The left arm joins a toy scorpion's body to its pincer and is posed by hand; 100,000 a year.

Datum: shoulder axis (outward, forward) and the pedestal's face (up), mm. The journal is 7 across. A friction ring, 7 x 1.5, lies on the arm from 3.5 to 4.7 up, under a 10 mm washer with a screw.

The arm leaves through a body window, 0.25 below to 15 above datum. Its rear jamb lies 10.43 back; its front jamb runs from (0.5, 11.55) to (11.5, 14.5). These stop the arm at its rest position and 15 degrees forward.

At (37.5, 18.1) the pincer begins, heading 12 degrees outward of forward. It takes a tongue 12 wide, 0 to 3.4 up, with a 2.3 mm screw 5.3 in.

A leg sweeps as near as (38, -3), its underside 9 up. A child may lift the claw's tip, at (9, 78), with 10 N.

The arm is a shell open below, injection moulded in ABS with 1.4 mm walls and one core. An open channel twists easily, so crossed ribs brace the upper arm.

At the shoulder a 7.2 mm bore turns on the journal, and a 10.6 mm well from above takes ring, washer and screw. The root's edges meet the window's jambs as stops. A solid buttress carries those blows to the hub; any sink marks there are hidden inside the body. Left solid, the lug on the wrist's inner side would be 4.6 mm thick, with its sink marks in sight; so the wrist's core reaches up into it too, and leaves walls of 1.4 mm, 1.6 in front.

The elbow's deck is only 8 mm up, and its boss stands forward of the leg's path.

The tongue is solid, 12 x 3.4 mm. Lifting the claw's tip, 53 mm along it, bends it with 530 N mm / 23 mm³ = 23 MPa. The tip also lies 40 mm to the side and twists it with about 11 MPa; together they stay below the yield of ABS. A rib inside the wrist backs it.

The model, in CadQuery:

```python
"""Left arm. x runs outward, y backward and z up; the brief's datum, the shoulder axis at the pedestal's face, is at (28.5, -46, 17)."""

import math
import cadquery as cq

ON = True
WALL = 1.4
DRAFT = 1.0
FINE_DRAFT = 0.6  # ribs, bosses and deep pockets
SCREW_HOLE = 2.5
SHOULDER_RING = 7
SPLIT_Z = 32


def polar(origin, distance, angle):
    return origin[0] + distance * math.cos(math.radians(angle)), origin[1] + distance * math.sin(math.radians(angle))


SHOULDER_AT, ARM_Z, ARM_HUB_Z = (28.5, -46), 17, 20.5
SHOULDER_PIN = SHOULDER_RING
SHOULDER_WASHER = (2.7, 10, 0.8)
SHOULDER_WELL = SHOULDER_WASHER[1] + 0.6
BRACKET = [(27, -41), (33, -35.6), (38, -35.6), (42, -38), (44.5, -43), (44, -49), (40.5, -57), (32, -57), (27, -51)]
ARM_BUTTRESS = [(26, -58), (34, -58), (30.5, -46), (34.5, -35), (26, -35)]  # carries the stops to the hub
ARM_RIBS = [((38.3, -58), (57, -37)), ((40.5, -35), (57, -56))]  # crossed, they keep the open channel from twisting
BRACKET_STUDS = [(39.5, -40), (39.5, -45.5)]
SKIRT = [(36, -37), (39.5, -32.6), (43.5, -35, ON), (46.5, -38.5), (40, -41)]
UPPER_ARM = [(21, [(38, -37), (58, -39), (58, -54.8), (38, -55.3)]), (26.3, [(38.3, -45.6), (57.7, -46.3), (57.7, -52.3), (38.3, -52.8)])]
ELBOW = [(51, -46.5), (56.3, -37.2), (62.5, -39.5, ON), (68, -44.5, ON), (71.7, -51.5), (72.3, -56), (57, -60), (54.8, -54)]
ELBOW_AT, ELBOW_Z = (62, -48), 25  # low, under the front leg's knee
FOREARM_RIB = [(60.6, -51.5), (62.4, -56.5), (64.6, -56), (62.8, -51.3)]
WRIST_AT, WRIST_TURN, TONGUE_W, TONGUE_T, WRIST_SCREW = (66, -64.1), 12, 12, 3.4, 5.3


def lean(height, angle=DRAFT):
    return abs(height) * math.tan(math.radians(angle))


def rect(x0, x1, y0, y1):
    return [(x0, y0), (x1, y0), (x1, y1), (x0, y1)]


def strip(a, b, width):
    """The outline of a rib from a to b."""
    heading = math.degrees(math.atan2(b[1] - a[1], b[0] - a[0]))
    return [polar(end, width / 2, heading + side) for end, side in ((a, -90), (b, -90), (b, 90), (a, 90))]


def inset(outline, distance):
    """The outline offset inward, with mitred corners."""
    sides = [cq.Vector(b[0] - a[0], b[1] - a[1], 0) for a, b in zip(outline, outline[1:] + outline[:1])]
    hand = math.copysign(1, sum(p[0] * side.y - p[1] * side.x for p, side in zip(outline, sides)))
    normals = [cq.Vector(-side.y, side.x, 0).normalized() * hand for side in sides]
    moves = [(a + b) * (distance / (1 + a.dot(b))) for a, b in zip(normals[-1:] + normals, normals)]
    return [(x + move.x, y + move.y, *mark) for (x, y, *mark), move in zip(outline, moves)]


def tiers(levels):
    """A ruled loft through (height, outline) levels, with true planes where it can; points marked ON lie on curves."""
    outline = levels[0][1]
    count = len(outline)
    corners = [k for k, p in enumerate(outline) if len(p) == 2]
    runs = [[k % count for k in range(a, b + 1)] for a, b in zip(corners, corners[1:] + [corners[0] + count])]
    rings = [[cq.Vector(p[0], p[1], z) for p in points] for z, points in levels]
    rims = [
        [
            cq.Edge.makeSpline([ring[k] for k in run], parameters=list(range(len(run))))
            if len(run) > 2
            else cq.Edge.makeLine(ring[run[0]], ring[run[1]])
            for run in runs
        ]
        for ring in rings
    ]
    faces = [cq.Face.makeFromWires(cq.Wire.assembleEdges(rim)) for rim in (rims[0], rims[-1])]
    for k in range(len(levels) - 1):
        for run, low, up in zip(runs, rims[k], rims[k + 1]):
            a, b = rings[k][run[0]], rings[k][run[-1]]
            d, c = rings[k + 1][run[0]], rings[k + 1][run[-1]]
            flat = len(run) == 2 and abs((c - a).cross(d - b).normalized().dot(b - a)) < 1e-7
            if flat:
                faces.append(cq.Face.makeFromWires(cq.Wire.makePolygon([a, b, c, d], close=True)))
            else:
                faces.append(cq.Face.makeRuledSurface(low, up))
    return cq.Solid.makeSolid(cq.Shell.makeShell(faces))


def pad(outline, z0, z1, draft=DRAFT):
    """The outline at z0, extruded to z1 with draft."""
    return tiers([(z0, outline), (z1, inset(outline, lean(z1 - z0, draft)))])


def cap(outline, z0, z1, z2, bevel):
    """Levels of a block that rises with draft to z1 and is bevelled from there to z2."""
    return [(z0, outline), (z1, inset(outline, lean(z1 - z0, 1.5))), (z2, inset(outline, bevel))]


def hollow(levels, wall, past=1.0):
    """Levels of the room inside a block that is open at its first level."""
    way = math.copysign(1, levels[-1][0] - levels[0][0])
    room = [(z - way * wall * (1 if k == len(levels) - 1 else 0.4), inset(outline, wall)) for k, (z, outline) in enumerate(levels)]
    return [(levels[0][0] - way * past, inset(levels[0][1], wall - lean(past))), *room[1:]]


def post(at, d, z0, z1, draft=FINE_DRAFT):
    """A boss or core pin from z0 to its free end at z1, where it is d across."""
    way = cq.Vector(0, 0, math.copysign(1, z1 - z0))
    return cq.Solid.makeCone(d / 2 + lean(z1 - z0, draft), d / 2, abs(z1 - z0), cq.Vector(at[0], at[1], z0), way)


def solids(*items):
    return cq.Workplane("XY").newObject(items)


WRIST = cq.Plane(origin=(*WRIST_AT, 0), xDir=(*polar((0, 0), 1, WRIST_TURN), 0), normal=(0, 0, 1))
WRIST_SCREW_AT = polar(WRIST_AT, WRIST_SCREW, WRIST_TURN - 90)


def at_wrist(outline):
    return [WRIST.toWorldCoords((x, y, 0)).toTuple()[:2] for x, y in outline]


def wrist_lug(end=-7.4, front=0.15):
    """Levels of the lug on the wrist's inner side."""
    return cap(at_wrist([(-11.4, front), (end, front), (end, 5.8), (-9.8, 5.8), (-11.4, 4.4)]), ARM_Z, 22.7, ELBOW_Z - 0.4, 0.9)


(z1, low), (z2, top) = UPPER_ARM
arm_blocks = [
    cap(BRACKET, ARM_Z, 29.6, SPLIT_Z - 0.5, 1.2),
    [(ARM_Z, low), (z1, inset(low, 0.15)), (z2, top)],
    cap(ELBOW, ARM_Z, 19.5, ELBOW_Z, 2.7),
    cap(at_wrist(rect(-8.2, 8.6, 0.15, 12)), ARM_Z, 23, ELBOW_Z + 0.3, 1.6),
]

arm_room = (
    cq.Workplane("XY")
    .union(solids(*[tiers(hollow(levels, WALL)) for levels in [*arm_blocks, wrist_lug(-3, 0.35)]]))  # the lug's room runs into the wrist's, just behind its front
    .cut(post(SHOULDER_AT, SHOULDER_WELL + 0.2 + 2 * WALL, SPLIT_Z, ARM_Z - 2, 0.7))
    .cut(pad(inset(ARM_BUTTRESS, -WALL), SPLIT_Z, ARM_Z - 2))
    .cut(solids(*[pad(strip(*ends, WALL - 0.2), SPLIT_Z, ARM_Z - 2, FINE_DRAFT) for ends in ARM_RIBS]))
    .cut(pad(at_wrist(rect(-WALL / 2, WALL / 2, 0, 9)), ELBOW_Z + 1, ARM_Z - 2, FINE_DRAFT))  # a rib carries the tongue
)

arm = (
    cq.Workplane("XY")
    .union(solids(*[tiers(levels) for levels in arm_blocks]))
    .union(solids(pad(SKIRT, ARM_Z, ARM_Z + 3, 8), post(SHOULDER_AT, SHOULDER_WELL + 2.6, ARM_Z, 29)))
    .union(solids(*[post(at, 2.8, SPLIT_Z - 1, SPLIT_Z + 0.3, 20) for at in BRACKET_STUDS]))
    # elbow boss
    .union(
        solids(
            post(ELBOW_AT, 9, ARM_Z + 1, ELBOW_Z + 0.5, 2),
            post(ELBOW_AT, 6.2, ELBOW_Z + 0.2, ELBOW_Z + 1.4, 15),
            pad(FOREARM_RIB, ELBOW_Z - 0.2, ELBOW_Z + 1, 15),
        )
    )
    # dimples
    .cut(post(ELBOW_AT, 3.6, ELBOW_Z + 1.4, ELBOW_Z + 0.9, 30))
    .cut(solids(*[post(at, 1.2, SPLIT_Z + 0.3, SPLIT_Z - 0.2, 30) for at in BRACKET_STUDS]))
    # collar and ribs of the forearm
    .union(tiers(cap(at_wrist(rect(-8.6, 11.3, 6.6, 9.4)), ARM_Z, 24, ELBOW_Z + 2.2, 0.8)))
    .union(tiers(cap(at_wrist(rect(-8.9, 9.5, 2.4, 4.2)), ARM_Z, 23.7, ELBOW_Z + 1.4, 0.5)))
    .union(tiers(wrist_lug()))
    .union(pad(at_wrist(rect(-TONGUE_W / 2, TONGUE_W / 2, -WRIST_SCREW - 2.8, 1)), ARM_Z, ARM_Z + TONGUE_T))
    .cut(arm_room)
    # shoulder well and bore, with a chamfer at the bore's mouth
    .cut(post(SHOULDER_AT, SHOULDER_WELL, SPLIT_Z, ARM_HUB_Z))
    .cut(post(SHOULDER_AT, SHOULDER_PIN + 0.2, ARM_Z, ARM_HUB_Z))
    .cut(post(SHOULDER_AT, SHOULDER_PIN + 0.2, ARM_Z, ARM_Z + 0.5, 45))
    .cut(cq.Workplane("XY", origin=(*WRIST_SCREW_AT, ARM_Z)).circle(SCREW_HOLE / 2).extrude(TONGUE_T))
)

result = arm
```
